- Lower half of a condensate trap under a boiler. Its water must keep flue gas at up to 240 Pa out of the drain, with a seal of at least 50 mm.
- Datum: axis of the dip tube, at the joint with the lid. The lid is welded on there.
- The dip tube hangs from the lid, 18 mm across at its root, and ends 68 mm below the joint.
- The drain pipe, 22 mm outside, comes up from below on an axis 49.2 mm to the side. A rubber seal lines its socket: 27 mm across at the mouth, 20 mm deep.
- Dirt settles under the dip tube. A bought M20 x 1.5 plug there lets a fitter clean it from below.
- Acid condensate, warm. 20,000 a year.

Condensate comes down the dip tube, rises round it and spills into a standpipe over the drain. The standpipe's top is 12 mm below the joint, so the water stands 56 mm above the dip tube's end. 240 Pa pushes down only 24 mm of that.

The cup is a long oval, 38 mm wide at the top and 78 mm deep. This leaves 8 mm under the dip tube, where dirt collects above the plug. Beneath the floor are the pipe's socket and a 9 mm boss for the plug's thread.

Polypropylene stands the acid and welds well to a lid of the same plastic. It is injection moulded with 2 mm walls and 1° of draft outside and on the standpipe. All hollows open straight up or down, so the mould needs no slides. The M20 thread is cut afterwards, which avoids an unscrewing core.

The part in FreeCAD (millimetres):

```python
"""Siphon cup. The dip tube's axis stands at TRAP_IN, not at the origin; z = 0 is the joint with the lid."""

import math

import FreeCAD as App
import Part
from FreeCAD import Vector

TRAP_IN, TRAP_OUT = Vector(60, 60, 0), Vector(105, 80, 0)  # axes of the dip tube and the drain pipe
TRAP_R = 19
TRAP_H = 78
TRAP_WALL = 2
WEIR_H = 66
TRAP_SOCKET = 20
DRAIN_PIPE_D = 22
BUSH_SEAT = 13.5
CLEAN_D, CLEAN_R, CLEAN_L = 20, 13.5, 9  # cleaning plug M20 x 1.5, under the dip tube


def post(r, z0, z1, draft, centre):
    """A round body with the radius r at z0, narrowing toward z1."""
    height = abs(z1 - z0)
    r_end = r - height * math.tan(math.radians(draft))
    return Part.makeCone(r, r_end, height, Vector(centre.x, centre.y, z0), Vector(0, 0, z1 - z0))


def trap_outline(r, z0, z1, draft=1):
    span = TRAP_OUT - TRAP_IN
    side = Vector(-span.y, span.x, 0).normalize()
    r_end = r - abs(z1 - z0) * math.tan(math.radians(draft))
    top, bottom = Vector(0, 0, z0), Vector(0, 0, z1)

    def section(centre, a, b, c, d):
        points = [centre + top + a, centre + top + b, centre + bottom + c, centre + bottom + d]
        return Part.Face(Part.makePolygon(points + points[:1]))

    def rounded_end(centre, start):
        profile = section(centre, Vector(), start * r, start * r_end, Vector())
        return profile.revolve(centre, Vector(0, 0, 1), 180)

    middle = section(TRAP_IN, side * r, side * -r, side * -r_end, side * r_end).extrude(span)
    ends = [rounded_end(TRAP_IN, side), rounded_end(TRAP_OUT, side * -1)]
    return middle.multiFuse(ends).removeSplitter()


def cup_moulding():
    """Condensate rises round the dip tube and spills down the standpipe."""
    floor, r = -TRAP_H, DRAIN_PIPE_D / 2
    return (
        trap_outline(TRAP_R, 0, floor)
        .cut(trap_outline(TRAP_R - TRAP_WALL, 0, floor + TRAP_WALL))
        .fuse(post(r - 1, floor, floor + WEIR_H, 1, TRAP_OUT))
        .fuse(post(BUSH_SEAT + TRAP_WALL + 0.5, floor, floor - TRAP_SOCKET, 1, TRAP_OUT))
        .cut(post(r - 3, floor, floor + WEIR_H, 1, TRAP_OUT))
        .cut(post(BUSH_SEAT, floor - TRAP_SOCKET, floor, 0.5, TRAP_OUT))
        .fuse(post(CLEAN_R, floor, floor - CLEAN_L, 1, TRAP_IN))
    )


clean_hole = Part.makeCylinder(
    CLEAN_D / 2, CLEAN_L + TRAP_WALL, Vector(TRAP_IN.x, TRAP_IN.y, -TRAP_H - CLEAN_L)
)

result = cup_moulding().cut(clean_hole).removeSplitter()
Part.show(result)
```
